Behind each contact plate of a vacuum interrupter is a hollow copper cup, slotted so that its wall acts as a coil. The cup is too soft for the closing blow. Design the prop inside it.

Datum is the prop's seat: a recess in the cup's floor, 36 mm across and 1 mm deep. In its centre is the end of the copper stem, 27.9 mm across and 0.1 mm below the seat. The plate's back lies 17.5 mm above the seat, and the plate must settle on the cup's rim before it touches the prop. The cup's bore is 60 mm.

The prop takes 3,100 N steadily and, by estimate, 73 kN for an instant at each closing. Nearly all the current must stay in the coil. It works in vacuum, after assembly at about 800 °C. Two per bottle, 12,000 a year.

Strong but a poor conductor: that points to stainless steel. 304L is not magnetic either, so it leaves the coil's field alone.

I make it a spool, turned and grooved from bar. Its end rims are 35.9 mm across and 3 mm thick, to spread the load on the copper. The waist is 27 mm, or 573 mm². The steady force makes 5.4 MPa there and the blow about 127 MPa, under the steel's 170 MPa yield. On the soft copper the blow makes 72 MPa, so the spool will bed in slightly.

The waist also lengthens the odds against stray current: the spool resists about 19 µΩ, against 12 µΩ for a straight 35.9 mm bar and 0.4 µΩ for the same spool in copper.

At 17.4 mm it is 0.1 mm short of the plate. Braze filler takes up that gap, and the plate seats on the cup.

The part in CadQuery (millimetres):

```python
"""Contact support."""

import cadquery as cq

BRAZE_GAP = 0.1  # room for the filler
SOCKET_L = 11
CUP_H = 30
PLATE_SPIGOT = 1.5
SPOOL_D, SPOOL_WAIST, SPOOL_RIM = 36, 27, 3
SPOOL_H = CUP_H - PLATE_SPIGOT - SOCKET_L - BRAZE_GAP  # short by a foil of filler, so that the plate seats on the cup's fingers

spool = (
    cq.Workplane("XY")
    .circle(SPOOL_WAIST / 2)
    .extrude(SPOOL_H)
)
for z in (0, SPOOL_H - SPOOL_RIM):
    rim = (
        cq.Workplane("XY", origin=(0, 0, z))
        .circle((SPOOL_D - BRAZE_GAP) / 2)
        .extrude(SPOOL_RIM)
    )
    spool = spool.union(rim)

result = spool
```
